A user turns the barrel of a sealant gun by this grip ring, often with wet or sealant-covered hands. With the handle's flat front face as datum, the ring turns against a 42 mm flange there, round a 16.8 mm screw shank, and fills the 2 mm between that face and the floor of a metal cup; the cup is 23 mm long, 62.2 mm across at its floor and 63 mm at its mouth, and has four slots in its floor's edge, 4.5 mm wide, 3.25 mm deep and open outward from a radius of 28.25 mm. The ring passes the hand's twist to the cup and carries about 170 N of washer preload, but none of the feed thrust; 50,000 a year are required.

With only hand torque and a light preload to carry, the ring can be moulded. PA6-GF30 is stiff enough for a 2 mm floor, which also serves as the turning face against the handle.

Four lugs, 4 mm wide and 3 mm high, enter the cup's slots with 0.25 mm of play a side and pass on the twist. The bore follows the cup's 1° taper, also with 0.25 mm of play, so the ring slips on and the mould core draws out.

Outside, the ring is 70 mm across and 25 mm long, so it covers the cup. Eight broad flutes, set in four pairs, give wet fingers an edge. They are only 1.1 mm deep, because the wall at the mouth is 3.25 mm and I want about 2 mm left. The flutes run out at the floor end, so they need no slides.

CAD program (CadQuery, mm):

```python
"""Collar."""

import math
import cadquery as cq

FLUTE_PAIRS, FLUTE_PAIR_ANGLE, FLUTE_L, FLUTE_CORNER, FLUTE_BEVEL = 4, 35, 21, 3.5, 35  # the flutes stand in pairs
COLLAR_D, COLLAR_L, COLLAR_CHAMFER = 70, 25, 1
COLLAR_FLUTE_W, COLLAR_FLUTE_DEPTH, COLLAR_TURN = 16.5, 1.2, 22
CUP_D = 63
COLLAR_FLOOR = 2
SWIVEL_HOLE = 17
COLLAR_PLAY = 0.25
KEYS, KEY_W, KEY_R, KEY_H = 4, 4, 28.5, 3  # lugs that key the collar to the cup
CUP_L = COLLAR_L - COLLAR_FLOOR


def turned(profile):
    """A round body through corners (r, z) about z."""
    return cq.Workplane("XZ").polyline(profile).close().revolve()


def flutes(radius, depth, width, turn):
    """Grip flutes with bevelled sides; they are open at z = 0 and follow the ring's draft of 1 degree."""
    outline = (
        cq.Sketch()
        .polygon([(-width / 2, -5), (width / 2, -5), (width / 2 - 0.5, FLUTE_L), (0.5 - width / 2, FLUTE_L), (-width / 2, -5)])
        .vertices(">Y")
        .fillet(FLUTE_CORNER)
    )
    floor_r = radius - depth
    core = turned([(0, -5), (floor_r - (FLUTE_L + 5) * math.tan(math.radians(1)), -5), (floor_r, FLUTE_L), (0, FLUTE_L)])
    cutter = (
        cq.Workplane("YZ", origin=(radius, 0, 0))
        .placeSketch(outline)
        .extrude(-(depth + 1.5), taper=FLUTE_BEVEL)
        .cut(core)
    )
    return [
        cutter.rotate((0, 0, 0), (0, 0, 1), turn + 360 / FLUTE_PAIRS * k + side * FLUTE_PAIR_ANGLE / 2)
        for k in range(FLUTE_PAIRS)
        for side in (-1, 1)
    ]


r, bore, lean = COLLAR_D / 2, CUP_D / 2 + COLLAR_PLAY, math.tan(math.radians(1))

collar = (
    turned([(0, 0), (r - COLLAR_L * lean, 0), (r, COLLAR_L), (0, COLLAR_L)])
    .edges("<Z")
    .fillet(2)
    .edges(">Z")
    .chamfer(COLLAR_CHAMFER)
)
for flute in flutes(r, COLLAR_FLUTE_DEPTH, COLLAR_FLUTE_W, COLLAR_TURN):
    collar = collar.cut(flute)

swivel_hole = turned([(0, 0), (SWIVEL_HOLE / 2 + 0.1, 0), (SWIVEL_HOLE / 2 + 0.2, COLLAR_FLOOR), (0, COLLAR_FLOOR)])
cup_room = (
    turned([(0, COLLAR_FLOOR), (bore - CUP_L * lean, COLLAR_FLOOR), (bore, COLLAR_L), (0, COLLAR_L)])
    .edges("<Z")
    .fillet(1)
)
collar = collar.cut(cup_room).cut(swivel_hole)

keys = (
    cq.Workplane("XY", origin=(0, 0, COLLAR_FLOOR))
    .polarArray(KEY_R + 2, 0, 360, KEYS)
    .rect(4, KEY_W)
    .extrude(KEY_H, taper=3)
)

result = collar.union(keys)
```
